The rear door of a toy's car jail folds down and becomes the way out. Positions are (back, up) from its hinge axis, which lies 8.7 mm above the ground.
- Bearings: 5.7 mm bores, from 37 to 47 mm either side of the centre.
- Doorway: 74 mm wide, with a strip across its top at height 109.
- Under that strip, from 23 to 47 mm either side, is a fixed bead. Its lowest edge is at (-15, 106.3), and it slopes up to the rear. The door must click shut behind it and open by a child's pull.
- Jail floor: ends at (-1.7, 1.1), with a 44.8 mm track for cars up to 33 mm wide.
- Open, the door rests on a sill at (10, -1.5), 93 degrees from shut, and must clear the ground.
- One per toy, 60,000 a year.

Door, hinge and catch can be one ABS moulding, so nothing has to be fitted to it. The plate is 73 mm wide and 2 mm thick, with a deeper rib along each edge. It reaches 105 mm above the axis. Folded down by 93 degrees it slopes gently, and its end stays clear of the ground.

The 5.4 mm pins start outside the car's track, so wheels roll over a flat joint. Two 3 mm kerbs carry on the line of the jail's walls.

The catch is a pair of tongues, 8 mm wide and about 1.6 mm thick. Their barbs hook 0.9 mm behind the bead. They rise as the door swings open, so they must bend 1.4 mm to pass it. Bent over 17 mm, that strains the ABS by 1.5 x 1.6 x 1.4 / 17² = 1.2%, which is still under the 1.5% or so that it stands many times. The barbs are sloped on both faces, so a push shuts the door and a pull on the two horns at its top opens it.

CAD program (build123d, mm):

```python
"""Ramp, drawn shut. x runs across from the middle, y to the rear and z up from the ground; the hinge axis lies at y = 311, z = 8.7."""

from math import atan2, cos, degrees, radians, sin, tan
from build123d import *

DRAFT = 1
RAMP_PIVOT = (311, 8.7)
SILL_REACH = 10
RAMP_HALF, RAMP_TOP, RAMP_T, RAMP_PIN, RAMP_HORN_X = 36.5, 114, 2, 5.4, 18
RAMP_KERB, RAMP_BARS = (22.4, 23.8), range(-24, 25, 12)
RAMP_RIB, RAMP_RIB_H, RAMP_RIB_END = (33.4, 36.3), 5.4, 90
TONGUE_X = (25, 33)
TONGUE = [(310, 114), (297, 114.2), (294, 115.9), (293, 115.9), (289, 113.5), (289, 112.9), (310, 112.4)]
SIDE = Plane.YZ
FRONT = Plane((0, 0, 0), x_dir=(-1, 0, 0), z_dir=(0, 1, 0))


def rect(u0, u1, v0, v1, r=0):
    return [(u0, v0, r), (u1, v0, r), (u1, v1, r), (u0, v1, r)]


def flipped(points):
    return [(-p[0], *p[1:]) for p in reversed(points)]


def pair(outline):
    return outline, flipped(outline)


def shifted(points, by, closed=False):
    """The line that runs alongside, so far to the left."""
    count, result = len(points), []
    for i, p in enumerate(points):
        before = points[i - 1] if i or closed else None
        after = points[(i + 1) % count] if i < count - 1 or closed else None
        ways = [atan2(b[1] - a[1], b[0] - a[0]) for a, b in ((before, p), (p, after)) if a and b]
        bend = atan2(sin(ways[-1] - ways[0]), cos(ways[-1] - ways[0]))
        reach, way = by / cos(bend / 2), ways[0] + bend / 2
        radius = max(p[2] - (by if bend > 0 else -by), 0.5) if len(p) > 2 and p[2] else 0
        result.append((p[0] - reach * sin(way), p[1] + reach * cos(way), radius))
    return result


def sketch(plane, outline, inset=0):
    with BuildSketch(plane) as drawn:
        if isinstance(outline, tuple):
            with Locations(outline[:2]):
                Circle(outline[2] / 2 - inset)
        else:
            area = sum(a[0] * b[1] - b[0] * a[1] for a, b in zip(outline, outline[1:] + outline[:1]))
            corners = shifted(outline if area > 0 else outline[::-1], inset, closed=True)
            Polygon(*[c[:2] for c in corners], align=None)
            for u, v, radius in corners:
                if radius:
                    fillet(drawn.vertices().sort_by_distance((u, v, 0))[0], radius)
    return drawn.sketch


def drafted(plane, start, end, outline, taper, inset):
    way = plane.z_dir * (1 if end > start else -1)
    solid = extrude(sketch(plane.offset(start), outline, inset), abs(end - start), dir=way, mode=Mode.PRIVATE).solid()
    sides = [f for f in solid.faces() if abs(f.normal_at().dot(way)) < 0.5]
    return solid.draft(sides, Plane(plane.offset(start).origin, z_dir=way), taper) if taper else solid


def pad(plane, start, end, *outlines, taper=DRAFT, inset=0, edge=None, mode=Mode.ADD):
    """Extrudes outlines from start to end, narrowing by the draft; edge = (height, width) bevels the far end."""
    knee = end - edge[0] * (1 if end > start else -1) if edge else end
    solids = []
    for outline in outlines:
        solid = drafted(plane, start, knee, outline, taper, inset)
        if edge:
            solid = solid.fuse(drafted(plane, knee, end, outline, degrees(atan2(edge[1], edge[0])), inset + abs(knee - start) * tan(radians(taper))))
        solids.append(solid)
    add(solids, mode=mode)


def pocket(plane, start, end, *outlines, **how):
    pad(plane, start, end, *outlines, mode=Mode.SUBTRACT, **how)


def spun(profile, axis, mode=Mode.ADD):
    """Revolves a profile of (length, radius) points about an axis that lies along x or y."""
    plane = Plane(axis.position, x_dir=axis.direction, z_dir=(0, 0, 1))
    revolve(sketch(plane, [(profile[0][0], 0), *profile, (profile[-1][0], 0)]), axis, mode=mode)


y, z = RAMP_PIVOT
front, back = y - RAMP_T / 2, y + RAMP_T / 2
with BuildPart() as piece:
    pad(FRONT, front, back, rect(-RAMP_HALF, RAMP_HALF, z, RAMP_TOP), taper=0)
    # the pins stop short of the car's track
    hub = [(RAMP_KERB[0] + 1, RAMP_T / 2 - 0.1), (RAMP_KERB[1] + 2, RAMP_PIN / 2), (RAMP_HALF + 6, RAMP_PIN / 2), (RAMP_HALF + 6.5, RAMP_PIN / 2 - 0.5)]
    spun(flipped(hub) + hub, Axis((0, y, z), (1, 0, 0)))
    # two horns to pull it by, kerbs and edge ribs inside, bars outside
    pad(FRONT, front, back + 1, *pair([(RAMP_HORN_X - 2, RAMP_TOP - 2), (RAMP_HORN_X + 2, RAMP_TOP - 2), (RAMP_HORN_X + 0.8, RAMP_TOP + 8), (RAMP_HORN_X - 0.8, RAMP_TOP + 8)]), taper=0)
    pad(FRONT, front, front - 3, *pair(rect(*RAMP_KERB, z + 8, RAMP_TOP - 8)), taper=2)
    with BuildPart():
        pad(FRONT, front, front - RAMP_RIB_H, *pair(rect(*RAMP_RIB, z - 1, RAMP_RIB_END)))
        pocket(SIDE, -RAMP_HALF, RAMP_HALF, [(front - RAMP_RIB_H, z + 2 * SILL_REACH), (front - 0.5, RAMP_RIB_END), (front - RAMP_RIB_H, RAMP_RIB_END)], taper=0)
    pad(FRONT, back, back + 0.8, *[rect(x - 2, x + 2, z + 14, RAMP_TOP - 16, 1.5) for x in RAMP_BARS], taper=15)
    # the catch: two tongues whose barbs click behind the bead under the body's rear strip
    with BuildPart():
        pad(SIDE, -TONGUE_X[1], TONGUE_X[1], TONGUE, taper=0)
        with BuildPart(mode=Mode.INTERSECT):
            pad(FRONT, back, TONGUE[4][0], *pair(rect(*TONGUE_X, RAMP_TOP - 5, RAMP_TOP + 5)))

result = piece.part
```
